In the rear left corner of a server there is a gap between the side wall and the rear panel, beside two expansion cards. This piece closes the gap, ties panel to wall, and presses both cards' screw tabs on their seat. Measure x inward from the wall's inner face, y forward from the case's rear face, and z up from the floor's underside. The wall has 3.4 mm holes at y = 7.5, z = 12 and 24, reached from outside. The seat is a flange at x = 16.5 that stands 10.4 mm out behind the rear face, with M3 threads 4.1 mm behind that face at z = 18.8 and 39.12. The cards' tabs, 0.8 mm thick, lie against its wall side. The floor's top is at z = 1 and the lid's underside at 42.5. Some warm air should escape here too. Build 20,000 a year.

One strip with two bends can do all three jobs. I stamp it from 1 mm galvanised steel, 40.3 mm high, which stays clear of floor and lid.

The first leg lies against the side wall. Its two holes are drawn into M3 collars, because the screws come from outside and a loose nut in that corner would be hard to hold. The middle leg crosses the gap level with the rear face. The last leg turns rearward and lies flat on the cards' tabs.

Two 3.4 mm holes in that leg line up with the seat's threads, so each card's own screw squeezes clamp, tab and seat together. No extra screws are needed on that side, and the same joint ties the panel to the wall.

Six vents, 4.4 mm square, stand in a column in the middle leg and add about 115 mm² of outlet.

The part in CadQuery (millimetres):

```python
"""Long clamp. Closes the corner, ties the rear panel to the left wall and presses both long brackets on their seat.

X runs from the middle of the case and Y rearward from its front edge, so the brief's x is X + 216.5
and its y is 650 - Y; Z is the brief's z.
"""

import cadquery as cq

T = 1  # body sheet, and its inside bend radius
WIDTH, DEPTH, HEIGHT = 437, 650, 43.5
OUTER = WIDTH / 2 - T
INNER = OUTER - T
MID = HEIGHT / 2
SIDES = (-1, 1)
COLLAR_H = 1.1
CLEAR_M3 = 3.4
RAIL_Z = 18
REAR_Y = DEPTH - T
BRACKET_T = 0.8
BRACKET_SCREW = (5.08, 9.2)
SLOT_PITCH = 20.32
SLOT_X, SLOT_Z, TAB_Z, TAB_L = -200, 9.6, (-6.67, 12.38), 11.4
SLOT_SCREW_Y = REAR_Y + BRACKET_SCREW[0]
SEAT_TOP = SLOT_Z + SLOT_PITCH + TAB_Z[1]

SLOT_SCREWS = [(SLOT_SCREW_Y, z + BRACKET_SCREW[1]) for z in (SLOT_Z, SLOT_Z + SLOT_PITCH)]
CLAMP_COLLARS = [(DEPTH - 7.5, RAIL_Z + 6 * s) for s in SIDES]

wall, seat, y, low = T / 2 - INNER, SLOT_X - BRACKET_T - T / 2, DEPTH - T / 2, 2 * T

# Sheet folded from the wall, along the rear panel, to the bracket seat
clamp = (
    cq.Workplane("XY", origin=(0, 0, low))
    .polyline([
        (wall - T / 2, DEPTH - 13),
        (wall - T / 2, DEPTH),
        (seat - T / 2, DEPTH),
        (seat - T / 2, REAR_Y + TAB_L),
        (seat + T / 2, REAR_Y + TAB_L),
        (seat + T / 2, REAR_Y),
        (wall + T / 2, REAR_Y),
        (wall + T / 2, DEPTH - 13),
    ])
    .close()
    .extrude(SEAT_TOP - low)
)
bends = [
    (wall + T / 2, REAR_Y, T),
    (wall - T / 2, DEPTH, 2 * T),
    (seat - T / 2, DEPTH, T),
    (seat + T / 2, REAR_Y, 2 * T),
]
for bend_x, bend_y, radius in bends:
    corner = cq.selectors.NearestToPointSelector((bend_x, bend_y, (low + SEAT_TOP) / 2))
    clamp = clamp.edges("|Z").edges(corner).fillet(radius)

# Windows in the rear face
windows = (
    cq.Workplane("XZ", origin=((wall + seat) / 2, y, MID))
    .rarray(1, 6.2, 1, 6)
    .rect(4.4, 4.4)
    .extrude(T, both=True)
)

# Clearance holes for the bracket screws
screws = (
    cq.Workplane("YZ", origin=(seat, 0, 0))
    .pushPoints(SLOT_SCREWS)
    .circle(CLEAR_M3 / 2)
    .extrude(T, both=True)
)

# Threaded M3 collars on the leg that lies against the wall
collar_plane = cq.Workplane("YZ", origin=(T - INNER, 0, 0)).pushPoints(CLAMP_COLLARS)
collars = collar_plane.circle((3 + T) / 2).extrude(COLLAR_H)
threads = collar_plane.circle(3 / 2).extrude(COLLAR_H, both=True)

result = clamp.cut(windows).cut(screws).union(collars).cut(threads)
```
